- A swivel castor reaches up into the cabinet of a hospital cart. This part walls off its space, so that dirt and mop water stay outside.
- Datum: the castor's swivel axis, at floor level.
- Below is a plate with a Ø125 hole, its top 54 up. Above is a closed plate, its underside 100 up.
- Castor: wheel Ø75 × 25, its axle 24 off the swivel axis. It must turn all round.
- Room outside: a rim wall 65 from the axis on one side and 66 on the next, the corner of a frame upright 66 away, and three Ø10 posts with their centres 70 away.
- The posts carry the cart's weight; this part carries none.
- Wet and dirty at times.
- 100 a year.

With no load to carry, a plain ring between the two plates is enough. I turn it from 6063 tube with a thicker wall, such as 130 × 5, and part it off: 128 × 1.5 isn't a stock size, and a year's rings take only some 5 m, too little for a die of their own. The cut needs no facing, because the ring is bedded in sealant at both ends.

The ring is 45 ± 0.3 long, in a gap of 46 between the plates, which leaves about 0.5 for sealant at each end. At the full 46 the sealant would have no room, and a ring cut slightly long would keep the plates off the posts and take load itself.

The inside is Ø125, level with the hole below, so there is no ledge for dirt. At the ring's lower edge, 54.5 up, the wheel's corner sweeps a radius of about 58.8: half its chord is 33.4, plus the offset of 24, and 12.5 to the side. That leaves 3.7 mm.

The wall is 1.5, which makes the outside Ø128. It stays 1 mm clear of the rim wall and of the posts. A sheet rolled to a ring would do the same, but it has a seam to close, and aluminium tube doesn't rust in the wet.

The model, in CadQuery:

```python
"""Castor well. Bedded in sealant between the plates below and above, it keeps the castor's dirt outside. z = 0 is its lower edge, 54.5 over the floor."""

import cadquery as cq

GROUND = 50
BASE_T = 4
FLOOR_Z = GROUND + BASE_T
CASTOR_WELL = 125
CASTOR_WELL_T = 1.5
CASTOR_H = 100
CASTOR_WELL_D = CASTOR_WELL + 2 * CASTOR_WELL_T
SEALANT_T = 0.5  # at each end, so that the posts carry the load and not the ring
CASTOR_WELL_H = CASTOR_H - FLOOR_Z - 2 * SEALANT_T

result = (
    cq.Workplane("XY")
    .circle(CASTOR_WELL_D / 2)
    .circle(CASTOR_WELL / 2)
    .extrude(CASTOR_WELL_H)
)
```
